This shaft turns the pinion that lifts a microscope's objectives. Positions are in mm from the middle of the stand, plus to the right.

| Neighbour | Size | Position |
|---|---|---|
| Two brass sleeves, in which it turns | bore 10.00 | 46 to 72 on both sides |
| Rack pinion, 20° teeth, fixed to it | bore 10.00 | -20 to -8 |
| Gear wheel, fixed to it | bore 9.50 | -75.3 to -72.1 |
| Tube inside, which turns separately | 6.17; journal of 6.76 at its left end | journal -78.5 to -70.5 |

The tube goes in from the left, and its journal must be guided there. Parts that turn separately stand at -75.5 and +72.3.

A forced knob puts 2 N m between wheel and pinion. The rack then pushes with 2,000 / 7.2 = 278 N at -14. Alcohol or culture medium may creep in. We build 3,000 a year.

With a tube turning inside it, the shaft must itself be a tube; its fits call for ground diameters. Stainless 304 needs no coating that would alter them, and stands alcohol and medium. It is sawn from tube to 147.1 mm, which leaves 0.2 and 0.5 mm at the ends.

- **Running diameter:** 9.96 mm, with 0.04 mm of play in the sleeves.
- **Pinion seat:** 10.02 mm over 12 mm. The pinion slides freely along the shaft and grips only there.
- **Wheel seat:** 9.52 mm, ending at a shoulder that places the wheel.
- **Bore:** 6.5 mm clears the inner tube. The left end is reamed to 6.8 mm for 6 mm, to guide the tube's journal.

Bending decides the strength. With 20° teeth the push is 278 / cos 20° = 296 N, and 296 × 32 × 60 / 92 = 6.2 N m between the sleeves, or about 76 MPa. Torsion at the wheel seat is only about 16 MPa.

The part in CadQuery (millimetres):

```python
"""Pinion shaft."""

import cadquery as cq

GEAR_GRIP = 0.02

RACK_MODULE = 0.6
PINION_TEETH = 24
MODULE = 0.5
SMALL = 13
LARGE = 40
SLEEVE_END = 72
SHAFT_ENDS = (75.3, 71.8)
SHAFT_D, SHAFT_BORE, PINION_X = 9.96, 6.5, (-20, -8)
GEARS = {"pinion": (RACK_MODULE, PINION_TEETH, 12, 10), "output": (MODULE, LARGE, 3.2, 9.5), "input": (MODULE, SMALL, 4, 3),  # module, teeth, width, bore
         "cluster pinion": (MODULE, SMALL, 4, 3.03), "long pinion": (MODULE, SMALL, 6.7, 3.03), "cluster wheel": (MODULE, LARGE, 3, 5)}
OUTPUT_X = SLEEVE_END + 0.1

SHAFT_ROUNDS = [  # (d, from, to); the output wheel is pressed against a shoulder
    (GEARS["output"][3] + GEAR_GRIP, -SHAFT_ENDS[0], -OUTPUT_X), (SHAFT_D, -OUTPUT_X, PINION_X[0]), (GEARS["pinion"][3] + GEAR_GRIP, *PINION_X), (SHAFT_D, PINION_X[1], SHAFT_ENDS[1])]
SHAFT_HOLES = [(SHAFT_BORE, sum(SHAFT_ENDS)), (6.8, 6)]  # (d, depth)

part = cq.Workplane("XY")
for d, start, end in SHAFT_ROUNDS:
    part = part.union(cq.Workplane("XY", origin=(0, 0, start)).circle(d / 2).extrude(end - start))

for d, depth in SHAFT_HOLES:
    part = part.cut(cq.Workplane("XY", origin=(0, 0, -SHAFT_ENDS[0])).circle(d / 2).extrude(depth))

result = part
```
